In a wafer cleaner a 50 W drying lamp hangs from the cover's PP top, which is only 6 thick and must stay closed, so this part has to give the lamp's four M3 screws their hold. Measured from the top's underside on the lamp's axis, a round recess 50.4 wide reaches 1 up; the screws stand at x and y = ±10.5 and end 1 down; and the ceramic sleeves round them, 7 in diameter, press upward from 9 down. The lamp with its mount weighs about 0.35 kg, mist of water, dilute ammonia and peroxide reaches the part at up to 60 C, and 40 are needed a year.

In a top of 6 a blind thread would be short, so the thread goes into a separate disc welded beneath it. PP welds to the PP top and stands the mist.

The disc is 10 thick: 1 lies in the recess and 9 reaches down to the ceramic sleeves. Each screw then has 9 - 1 = 8 of thread, or 16 turns, for a share of only 0.35 × 9.8 / 4 = 0.9 N. The four threads run right through, which makes them easy to tap, and the top closes them once the disc is welded.

A diameter of 50 sits in the recess with 0.2 a side, which centres the lamp. It also leaves 8.7 of plastic outside the threads, so the weld at the rim stays away from them. The flat outline is routed from plate, and the threads are tapped in a jig.

The model, in CadQuery:

```python
"""Lamp pad. z = 0 is its lower face, 9 below the underside of the cover's top; z points up."""

import cadquery as cq

LAMP_PAD_D = 50
LAMP_PAD_T = 10
LAMP_SCREWS = [(x, y) for x in (-10.5, 10.5) for y in (-10.5, 10.5)]

seat = (
    cq.Workplane("XY")
    .circle(LAMP_PAD_D / 2)
    .pushPoints(LAMP_SCREWS)
    .circle(3 / 2)
    .extrude(LAMP_PAD_T)
)

result = seat
```
